Along the roof ridge of a small passenger pod runs one member between two end hoops, whose facing sides are 2,160 mm apart. From one side three 40 mm ribs meet it, at mid-length and 737 mm either way, with their tops level with its own. From the other side two 40 mm door hoops meet it 614 mm either way, with undersides 100 mm below that top. The rib ends and hoop ends are 60 mm apart across the vehicle. On the hoop side, brackets 87 mm either way from the middle take a sideways pull of up to 6 kN each from the door latches. A 9 mm cable must reach each latch, entering 815 mm and leaving 64 mm from the middle, 65 mm below the top, through 25 mm grommets for a 1.5 mm wall. We build 50 a year.

Ribs and hoops arrive at different heights, so the section has to span both: 100 mm high and 60 mm wide, with every end landing on a flat side. A closed steel box does this and gives the latch cables a covered way inside, so no separate duct hangs into the headroom.

The latch pull bends it sideways. The middle rib can't hold that pull: it is a 40 × 40 × 1.5 mm tube that rises 1.7 m from the sill, with no hoop opposite. The door hoops are the same tube, with no rib opposite, and can't hold it either. The spine has to carry it to the end hoops, which alone run from side to side, and as a plain beam between them it sees 6 kN × (1,080 − 87) mm, or 6.0 kN m. At the nearest cable hole a 1.5 mm wall would leave a section modulus of 8.2 cm³, so the stress would be about 730 MPa, where S235 steel yields at 235 MPa. Under a latch bracket's foot, 64 mm high and 35 mm long, the same wall would yield at about 4.5 kN, short of the 6 kN.

The wall is therefore 5 mm, in S355 steel, which yields at 355 MPa. That gives 22 cm³ and about 270 MPa at the hole, and over 40 kN under a bracket. The spine weighs 25 kg, 17 kg more than with a 1.5 mm wall.

The thick wall asks two things of the neighbours. Grommets for a 1.5 mm wall don't fit it, so the harness's designer is asked for the kind for a 5 mm wall, in the same 25 mm holes. And the tube's corners have a radius of 7.5 mm, so the top wall of each rib and the bottom wall of each door hoop would end 3 mm short of the steel. The designer of ribs and hoops is asked to let that one wall run on 3 mm past the other three, so that it can be welded all round.

The end hoops are of the 40 mm tube too, and bare each would yield at about 2 kN sideways. Whether the rings, posts and glazing at each end bring that to 6 kN must be worked out before the frame is built.

It is sawn to 2,160 mm. Four 25 mm holes are drilled in a jig through the door-side wall only, so the opposite wall stays whole. The spine is then welded between the hoops and powder coated with the frame.

The model, in FreeCAD:

```python
"""Spine. The cables of the door latches run inside it.

Its length is z, from the middle. y is up, with the top at y = 50, and the door side is at -x.
"""

import math
import FreeCAD as App
import Part
from FreeCAD import Vector


def sin(degrees):
    return math.sin(math.radians(degrees))


def cos(degrees):
    return math.cos(math.radians(degrees))


X = Vector(1, 0, 0)
BOTH = (1, -1)
HALF_W = 645
SKIN = 4
BOND = 0.1
BEAD = (12, 4)
FRAME_INSET = SKIN + BEAD[1]
BELT_Z1 = 860
SIDE_R, SIDE_A = 8000, 6.7
EAVE_X, EAVE_Z = HALF_W - SIDE_R * (1 - cos(SIDE_A)), BELT_Z1 + SIDE_R * sin(SIDE_A)
EAVE_R, CROWN_A, RIDGE = 290, 15, 60
CROWN_R = (EAVE_X - RIDGE - EAVE_R * (cos(SIDE_A) - sin(CROWN_A))) / sin(CROWN_A)
ROOF_Z = EAVE_Z + EAVE_R * (cos(CROWN_A) - sin(SIDE_A)) + CROWN_R * (1 - cos(CROWN_A))
ROUND_Y = 1120
TUBE = (40, 40, 1.5)
SPINE = (60, 100, 5)  # in S355, to carry the latches' sideways pull to the end hoops
POST_Y = 758
END_HOOP_Y = ROUND_Y - TUBE[0] / 2
TRUNK_D = 25
STILE = (25, 40, 2.5)
LATCH_PLATE = (76, 25, 10)
STRIKER_LUG = (40, 12, 15, 12)
STRIKER_INSET = FRAME_INSET + STILE[0] + STRIKER_LUG[0]
SPINE_HOLE_YS = (64, 815)


def rods(points, way, d, length):
    return [Part.makeCylinder(d / 2, length, point, way) for point in points]


def rounded_bar(w, h, r, length):
    """A bar along z, about its middle, with its long edges rounded."""
    bar = Part.makeBox(w, h, length, Vector(-w / 2, -h / 2, -length / 2))
    return bar.makeFillet(r, [e for e in bar.Edges if e.BoundBox.ZLength > length / 2])


def length_of(size, length):
    """A sawn length of box section (width, height, wall) along z, about its middle."""
    w, h, wall = size
    outside = rounded_bar(w, h, 1.5 * wall, length)
    inside = rounded_bar(w - 2 * wall, h - 2 * wall, 0.5 * wall, length)
    return outside.cut(inside)


SHORT_CANT = (POST_Y + TUBE[0] / 2, END_HOOP_Y - TUBE[0] / 2)
SPINE_Z = ROOF_Z - FRAME_INSET - SPINE[1] / 2
RIDGE_LATCH_A = math.degrees(math.asin((LATCH_PLATE[0] - RIDGE) / (CROWN_R - STRIKER_INSET)))
RIDGE_LATCH_Z = ROOF_Z - CROWN_R + (CROWN_R - STRIKER_INSET - BOND) * cos(RIDGE_LATCH_A)

part = length_of(SPINE, 2 * SHORT_CANT[1])
holes = rods([Vector(-SPINE[0] / 2, RIDGE_LATCH_Z - SPINE_Z, s * y) for y in SPINE_HOLE_YS for s in BOTH], X, TRUNK_D, SPINE[2])

result = part.cut(holes)
Part.show(result)
```
